Please design the hinge bolt on which the ring and little finger bases fold in a robot's palm.

Distances run from the palm's outer face, where the bolt goes in. The palm holds it from 0 to 7.2 mm and again from 68.7 mm, in a blind hole 76.5 mm deep. The hole is 8.3 mm across and has a flat 2.95 mm from the axis, facing the palm side. The bases turn 22° and 15° on round 8.3 mm holes in lugs at 7.5 to 12.7, 32.6 to 37.8, 38.1 to 43.3 and 63.2 to 68.4 mm.

Between the lugs 0.8 mm cords cross the bolt, 5 mm from its axis on the back and 3.7 mm on the palm side. A 2 mm thick clip with a 5.94 mm bore drops in at 70.7 mm to retain it.

Each base presses with up to 60 N along the palm when its motor stalls. Yearly need: 20.

The closing cords decide the section. Their near side is 3.7 - 0.4 = 3.3 mm from the axis, inside a round 8 mm bolt. A flat at 2.8 mm clears them by 0.5 mm. The same flat keys the bolt in the palm, so the wear stays in the bases' lugs, and it is the face that the bolt is printed on.

Lying on it, the ABS is laid along the bolt, solid, so bending doesn't pull layers apart. With 30 N at each lug and 61.5 mm between supports, the moment is about 930 N mm. On a section of about 48 mm³ that is 19 MPa, only at stall.

The bolt is 76 mm long under an 11 mm head, which stops it at the palm's face. A groove 2.3 mm wide leaves a 6 mm neck for the clip. It lies past the edge of the last support, where there is little bending. The tip has a 0.8 mm chamfer to find the holes.

The part in FreeCAD (millimetres):

```python
"""Palm bolt. Its origin is on the axis under the head, at the palm's outer face; it points to -z, so the brief's distances count downwards, and its flat, at -y, faces the palm side."""

import FreeCAD as App
import Part
from FreeCAD import Vector

GAP = 0.3  # between printed faces that move past each other
BOLT = 8
BOLT_HEAD = 11
BOLT_HEAD_HEIGHT = 5
BOLT_FLAT = 2.8  # from the axis to the flat that a bolt is printed on
CLIP_SEAT = 6
CLIP_THICK = 2
CLIP_WALL = 2
DIAGONAL_LENGTH = 61.5
DIAGONAL_LUG = 7.2
THUMB_NOTCH = 30.4
THUMB_BOLT_SEAT = 26.3
BOLT_LENGTHS = {"Wrist": 60, "Palm": 76, "Thumb": 50}
FORK_INSIDE = 15.8
FORK_LUG = 7
PALM_LUG = 6.8
PALM_LUGS = (-FORK_INSIDE - FORK_LUG - GAP - PALM_LUG, FORK_INSIDE - GAP - PALM_LUG)  # where each begins, along the wrist bolt
CLIP_DEPTHS = {  # from under the head to the clip's near face
    "Wrist": FORK_INSIDE + FORK_LUG - PALM_LUGS[0] + GAP,
    "Palm": DIAGONAL_LUG + DIAGONAL_LENGTH + CLIP_WALL,
    "Thumb": THUMB_BOLT_SEAT + THUMB_NOTCH / 2 + CLIP_WALL,
}
name = "Palm"

length, near, far, r, neck = BOLT_LENGTHS[name], -CLIP_DEPTHS[name] + GAP / 2, -CLIP_DEPTHS[name] - CLIP_THICK - GAP / 2, BOLT / 2, CLIP_SEAT / 2
points = [(0, BOLT_HEAD_HEIGHT), (BOLT_HEAD / 2 - 1.2, BOLT_HEAD_HEIGHT), (BOLT_HEAD / 2, BOLT_HEAD_HEIGHT - 1.4), (BOLT_HEAD / 2, 0), (r, 0), (r, near), (neck, near), (neck, far), (r, far), (r, 0.8 - length), (r - 0.8, -length), (0, -length)]
profile = Part.Face(Part.makePolygon([Vector(x, 0, z) for x, z in points + points[:1]]))
part = profile.revolve(Vector(0, 0, 0), Vector(0, 0, 1), 360)
below_flat = Part.makeBox(BOLT_HEAD + 2, BOLT_HEAD, length + BOLT_HEAD_HEIGHT + 2, Vector(-BOLT_HEAD / 2 - 1, -BOLT_FLAT - BOLT_HEAD, -length - 1))
part = part.cut(below_flat)

result = part
Part.show(result)
```
